A pool robot's gearbox sits in one housing and the pinion that it drives in another. This shaft links them. Datum: the gearbox's mounting face, z along the axis toward the pinion; mm.

- Input: a hexagon of 6 across flats, from z 19.9 to 30.5.
- Output: a hexagon socket in the plastic pinion, 11.7 across flats at its mouth, z 49.5, narrowing to 11.2 at its floor, z 72.
- The two axes may be 0.4 out of line, and nobody adjusts them.
- On the way: four screw heads, up to z 20.9 and no nearer the axis than 11; a hole of Ø16 in the hull, z 39.5 to 42.5.
- Torque: 1.5 N m, at a stall 3 N m, both ways, at 110 rpm.
- It runs in chlorinated water and is fitted by hand from the pinion's side. 20,000 a year.

Because the axes don't line up, the shaft must float and rock a little at both ends. Loose hexagons do that without a coupling. I start from 316 hexagon bar, 11 mm across flats, which resists pool water and already has the outer driving form. It is sawn to 50.5 mm, and both ends are chamfered on the lathe so that it finds its sockets.

One end has a hexagon socket, 6.2 mm across flats and 10 mm deep, broached into a drilled hole. The hole runs 3 mm deeper to take the chips. It is Ø6.3, a little more than the hexagon's 6.2, which leaves only the corners to cut; from a hole of Ø6 the broach would have to cut all round in tough steel. At least 2.35 mm of steel remains between the hole and the outer flats.

The 0.2 mm of play over 9.5 mm of engagement lets the shaft tilt by about 1°. Between the middles of the two sockets, some 35 mm apart, that covers 0.6 mm of offset. About 22 mm of the bar sits in the pinion, and 0.5 mm stays free at the pinion's floor. That length guides the bar but doesn't spread the load: the socket narrows and the bar doesn't, so its corners bear on the plastic only in the last few millimetres near the floor. At a stall each of the six presses there with about 170 N (3000 N mm / 6 / 2.9 mm) and beds in by some hundredths of a millimetre. To slip round, it would have to sink in by 0.7 mm.

CAD program (CadQuery, mm):

```python
"""Output shaft. Hexagon bar; z runs toward the pinion from the mouth of the socket that takes the gearbox's shaft, 21 mm from the gearbox's face.
SOCKET_X and SHAFT_END count from the robot's middle; only their difference matters here."""

import math
import cadquery as cq

MOTOR_HEX = 6
SOCKET_X, SOCKET_DEPTH, SHAFT_END, SHAFT_HEX = 112.5, 10, 163, 11  # the output shaft floats between gearbox and pinion


def tan(degrees):
    return math.tan(math.radians(degrees))


def turned(points):
    """Solid of revolution about z from (radius, z) corners."""
    return cq.Workplane("XZ").polyline(points).close().revolve(360, (0, 0, 0), (0, 1, 0))


def hexagon(across_flats, height):
    return cq.Workplane("XY").polygon(6, 2 * across_flats / math.sqrt(3)).extrude(height)


length, corner, socket = SHAFT_END - SOCKET_X, SHAFT_HEX / math.sqrt(3), MOTOR_HEX + 0.2
shaft = hexagon(SHAFT_HEX, length).intersect(
    turned([(0, 0), (SHAFT_HEX / 2 - 0.2, 0), (corner + 0.2, 1.2), (corner + 0.2, length - 1.2), (SHAFT_HEX / 2 - 0.2, length), (0, length)])
)
shaft = shaft.cut(hexagon(socket, SOCKET_DEPTH))

# The drilled hole is wider than the flats, so that the broach cuts only the corners; it goes deeper, and takes the broach's chips
r, depth = socket / 2 + 0.05, SOCKET_DEPTH + 3
shaft = shaft.cut(turned([(0, 0), (socket / 2 + 0.7, 0), (r, 0.65), (r, depth), (0, depth + r / tan(70))]))

result = shaft
```
